Three roller switches ride on a robot carriage along a beam wall. Each needs something on the wall to press it: two mark the ends of travel, one marks home. 300 a year.
- Roller 12 mm in diameter; plunger stroke 6 mm, trips at 1 mm, should be pressed about 3 mm.
- The free roller's tip passes 12 mm from the wall. Packing, nominally 3 mm, goes under the part to even out the welded wall.
- Switch rows are 16 mm apart.
- An end switch must trip 5 mm past the working travel and stay pressed until 119 mm past it.
- Speed up to 1.5 m/s, from either side.
- Its place along the wall must be adjustable by a few millimetres.
- The wall is 6 mm steel and can be tapped for M4.

Wall distance fixes the height: 12 mm to the roller, plus 3 mm of press, less 3 mm of packing, makes 12 mm. The flat top is about 117 mm long, so the switch stays pressed over the whole 114 mm from its trip point to the last stop.

Ramps of 30 degrees at both ends lift the roller from either direction. Their corners are rounded to 6 mm, the roller's own radius, to soften the knock at speed.

Beyond the ramps, 4 mm thick feet take one M4 screw each, 168 mm apart. Slots 12 mm long let the cam shift 4 mm each way. A width of 14 mm leaves 2 mm between neighbouring rows. It is milled from S235 flat bar and blackened, and one shape does for all three switches.

The model, in CadQuery:

```python
"""Switch cam."""

from math import radians, tan
import cadquery as cq

ROLLER_D = 12
CAM_L, CAM_W, CAM_H, CAM_FOOT, CAM_RAMP, CAM_SCREW_X, CAM_SLOT = 192, 14, 12, 4, 30, 84, 12
CAM_TOP = 120
M4_CLEAR = 4.5


def mirrored(half):
    """The corners of an outline that is symmetric about the upright axis, from its right half."""
    return half + [(-u, v) for u, v in reversed(half)]


ramp = (CAM_H - CAM_FOOT) / tan(radians(CAM_RAMP))
part = (
    cq.Workplane("XY")
    .workplane(offset=-CAM_W / 2)
    .polyline(mirrored([(CAM_L / 2, 0), (CAM_L / 2, CAM_FOOT), (CAM_TOP / 2 + ramp, CAM_FOOT), (CAM_TOP / 2, CAM_H)]))
    .close()
    .extrude(CAM_W)
    .edges("|Z")
    .edges(cq.selectors.BoxSelector((-CAM_SCREW_X, -1, -CAM_W), (CAM_SCREW_X, CAM_H + 1, CAM_W)))
    .fillet(ROLLER_D / 2)
)
slots = (
    cq.Workplane("XZ")
    .pushPoints([(-CAM_SCREW_X, 0), (CAM_SCREW_X, 0)])
    .slot2D(CAM_SLOT, M4_CLEAR)
    .extrude(-CAM_FOOT)
)

result = part.cut(slots)
```
